- Pulls on a robot's link arm to balance its weight. Oil pressure always pulls and never pushes.
- Distance from the cylinder's pivot to the arm's pin: 726 to 974 mm.
- The eye on the pin has its face 96 mm from the pin's centre, with an M30 × 2 thread 40 deep.
- The piston is 56 long, with the same thread. It must stay between 114 and 478 mm from the pivot.
- Seal and wiper are made for a 40 mm rod. The guide bush, once pressed in, has a bore of 40.03.
- Pull: 67 to 94 kN, changing with every move of the arm.
- Dust, damp, 10 to 55 °C; a rubber bellows covers the rod.
- Needed: 1,500 a year.

Length comes first. With the arm closest, 726 − 96 − 56 − 114 leaves at most 460 mm between the shoulders. With it furthest, 974 − 96 − 478 asks for at least 400. I take 454, so the piston stops 6 mm short of the cylinder's floor and 54 mm short of its head.

The rod is turned from 42CrMo4, ground to 39.92 mm and chromed 0.02 thick against wear and rust. In the bush that leaves 0.07 mm of play.

Both ends are alike: a shoulder, then an M30 × 2 thread reaching 36 mm, 4 less than its hole, so that the shoulder seats before the thread runs out of depth. A groove of 26.8 mm diameter behind each shoulder lets the thread finish cleanly, and is the weakest section: 94,000 N/564 mm² = 167 MPa, low for this steel when quenched and tempered. As the rod never pushes, it can't buckle.

CAD program (build123d, mm):

```python
"""Piston rod."""

from build123d import *

ROD_D = 40
ROD_THREAD = 30
ROD_TAP = 36
ROD_LONG = 454
ROD_GROUND = ROD_D - 0.08


def shape(points):
    """A closed outline through (x, y), (x, y, corner radius) or (x, y, -chamfer)."""
    with BuildSketch() as sketch:
        turn = sum(a[0] * b[1] - a[1] * b[0] for a, b in zip(points, [*points[1:], points[0]]))
        Polygon(*(p[:2] for p in (points if turn > 0 else points[::-1])), align=None)
        for x, y, r in (p for p in points if len(p) > 2):
            (fillet if r > 0 else chamfer)(sketch.vertices().sort_by_distance((x, y, 0))[0], abs(r))
    return sketch.sketch


def lay(sketch, on):
    return sketch.moved(on.location)


def spin(profile, on=Plane.XY, mode=Mode.ADD, start=0, arc=360):
    """Revolves a profile of (radius, height) about a face's normal."""
    across = on.x_dir.rotate(Axis((0, 0, 0), on.z_dir), start)
    revolve(lay(shape(profile), Plane(on.origin, across, across.cross(on.z_dir))), Axis(on.origin, on.z_dir), arc, mode=mode)


r, thread = ROD_GROUND / 2, ROD_THREAD / 2
end = [(r, 1), (r - 1, 0), (thread - 1.6, 0), (thread - 1.6, -4), (thread, -4), (thread, 1.5 - ROD_TAP), (thread - 1.5, -ROD_TAP), (0, -ROD_TAP)]
with BuildPart() as part:
    spin([*end[::-1], *((r, ROD_LONG - z) for r, z in end)])

result = part.part
```
